A motor drive board in a robot joint makes up to 9.5 W in its power transistors. A metal wall under the board can carry that heat to the joint's housing, but the two don't touch.

Design what goes between them:

- The wall's top is an arc round the joint's axis, from 37 to 45 mm radius and 99° long. On two walls of three, a 6.5 mm screw well opens in it.
- The board's underside lies 1.2 mm above it, give or take the tolerances of the parts between.
- Posts 6.4 mm across stand at 41 mm radius, 9° beyond each end of the arc.
- The temperature drop across the gap should stay under 10 K.
- The board works at 48 V and the wall is bare to earth, so the part must insulate.
- It must stay put while the board is fitted from above, and let the board come off again.

Yearly need: 1,200.

The gap varies and must both conduct heat and insulate, so a soft ceramic-filled silicone sheet fills it. Grease wouldn't bridge 1.2 mm. Die-cutting gives a flat arc at little cost.

The pad covers the whole top of the wall: 37 to 45 mm radius over 99°, which is 567 mm², or 536 with a screw well taken off. At 3 W/m K and 1.2 mm fitted, its resistance is 0.0012 / (3 × 0.000536) = 0.75 K/W. At 9.5 W that is about 7 K, inside the 10 K allowed.

Free thickness is 1.5 mm. Fitting squeezes it by a fifth, so it still touches both sides if the gap comes out a little large. Adhesive on the wall's side only holds it during assembly and lets the board lift off later. The ends stop about 3 mm short of the posts.

The part in CadQuery (millimetres):

```python
"""Arm thermal pad."""

import math
import cadquery as cq

POST_R = 41  # standoffs of board and plate
SINK_W = 8
SINK_ANGLES = (27, 126)
PAD_T = 1.5


def polar(r, angle):
    return r * math.cos(math.radians(angle)), r * math.sin(math.radians(angle))


def sink_outline(post_r):
    """The arc under the three half bridges, lying evenly about +x."""
    outer, half = post_r + SINK_W / 2, (SINK_ANGLES[1] - SINK_ANGLES[0]) / 2
    inner = outer - SINK_W
    return (
        cq.Workplane("XY")
        .moveTo(*polar(outer, -half))
        .threePointArc((outer, 0), polar(outer, half))
        .lineTo(*polar(inner, half))
        .threePointArc((inner, 0), polar(inner, -half))
        .close()
    )


def make_thermal_pad(post_r):
    return sink_outline(post_r).extrude(PAD_T)


result = make_thermal_pad(POST_R)
```
